This part joins a motor to a twin-rotor compressor, 400 a year, and keeps the compressor's oil out of the motor. The origin is the driven 38 mm shaft at the compressor's joint face, with x toward the second shaft at 77 mm and y up; the motor's face is 38 mm away. On the compressor's side are M12 screws at x = -46 and 123, y = ±46, 8 mm dowels at x = -59 and 136, the second with a 10 x 2 mm collar, two 68 mm roller bearings flush with the joint, and an oil feed at x = 38.5, y = 24 that must reach both. The motor has a 200 mm spigot, 3.5 mm long, and four M8 tie screws on a 230 mm circle at 45°. Bought seals measure 38 x 62 x 7 and 38 x 52 x 7; the loads are 55 Nm, a 48 kg stator, and 14 bar at rest.

The outer dowel sets the size: its collar's counterbore reaches 141 mm from the shaft, so the part is a disc 290 mm across. It is cast iron, sand-cast with 1.5° of draft, then milled and bored.

A 200 mm recess centres the motor. On the other side, the 62 mm seal sits 3 mm below the joint. At 14 bar it is pushed toward the motor with 1.4 x 1,885 mm² = 2.6 kN, and a 4 mm shoulder carries that.

No lip seal stays perfectly dry. An 11 mm hole therefore leads downward from the space behind the first seal, and the 52 mm seal sits beyond it.

A slot, 3 mm deep, spreads the oil feed to both bearings. The rims round the seal bore and round a 60 mm recess at the second shaft hold the bearings' outer rings. The M8 threads are blind and 27 mm deep.

The model, in OpenSCAD:

```openscad
// Motor adapter. Here z = 0 is the motor's face, and z runs toward the compressor, whose joint face is at z = 38.

$fn = 96;

CENTRES = 77;
MIDDLE = CENTRES / 2;
DRAFT = 1.5;
BOLT_HOLE = 13.5;
BOLTS = [for (x = [-46, CENTRES + 46], y = [-46, 46]) [x, y]];
DOWELS = [[-59, 0], [CENTRES + 59, 0]];
DOWEL_D = 8;
COLLAR_ROOM = 10.5;
COLLAR_DEEP = 2.5;
ROLLER = [40, 68, 15];
SEAL = [38, 62, 7];
BACK_SEAL = [38, 52, 7];
ADAPTER_L = 38;
RELIEF = 8;
SEAL_BORE = 46;
RECESS = 3;
LEAD_IN = 1;
// what passes the shaft seal runs out below, before the second seal and the motor
BACK_SEAL_Z = 7;
WEEP_Z = 20;
WEEP_D = 11;
FEED_Y = 24;
FEED_SLOT = [48, 10];
ADAPTER_D = 290;
SPIGOT_D = 200;
SPIGOT_H = 4;
TIE_R = 115;
TIE_THREAD = 27;
// M8
TIE_D = 8;
PITCH = 1.25;
CORE = 6.8;

eps = 0.01;

// Drafted both ways from a parting at half its length; each seal bore has a lead-in.
end_r = ADAPTER_D / 2 - ADAPTER_L / 2 * tan(DRAFT);
seal_r = SEAL[1] / 2;
back_r = BACK_SEAL[1] / 2;
seal_z = ADAPTER_L - SEAL[2] - RECESS;
profile = [
    [SEAL_BORE / 2, SPIGOT_H],
    [SPIGOT_D / 2, SPIGOT_H],
    [SPIGOT_D / 2, 0],
    [end_r, 0],
    [ADAPTER_D / 2, ADAPTER_L / 2],
    [end_r, ADAPTER_L],
    [seal_r + LEAD_IN, ADAPTER_L],
    [seal_r, ADAPTER_L - LEAD_IN],
    [seal_r, seal_z],
    [back_r + LEAD_IN, seal_z],
    [back_r, seal_z - LEAD_IN],
    [back_r, BACK_SEAL_Z],
    [SEAL_BORE / 2, BACK_SEAL_Z],
];

module weep() {
    translate([0, 0, WEEP_Z])
        rotate([90, 0, 0])
            cylinder(d = WEEP_D, h = ADAPTER_D / 2 + eps);
}

// holes down from the joint face
module top_holes(points, d, depth = ADAPTER_L + eps) {
    for (p = points)
        translate([p[0], p[1], ADAPTER_L - depth])
            cylinder(d = d, h = depth + eps);
}

// oil enters behind both roller bearings, and drains through them to the suction
module feed() {
    translate([MIDDLE, FEED_Y, ADAPTER_L - RECESS])
        linear_extrude(RECESS + eps)
            hull()
                for (x = [-1, 1] * FEED_SLOT[0] / 2)
                    translate([x, 0]) circle(d = FEED_SLOT[1]);
}

// tapped holes up from the motor's face
module ties() {
    for (a = [45 : 90 : 315])
        rotate(a)
            translate([TIE_R, 0, -eps]) {
                cylinder(d = TIE_D, h = TIE_THREAD + eps);
                cylinder(d = CORE, h = TIE_THREAD + 3 * PITCH + eps);
            }
}

module adapter() {
    difference() {
        rotate_extrude($fn = 360) polygon(profile);
        weep();
        top_holes([[CENTRES, 0]], ROLLER[1] - RELIEF, RECESS, $fn = 180);
        top_holes([DOWELS[1]], COLLAR_ROOM, COLLAR_DEEP);
        top_holes(BOLTS, BOLT_HOLE);
        top_holes(DOWELS, DOWEL_D);
        feed();
        ties();
    }
}

adapter();
```
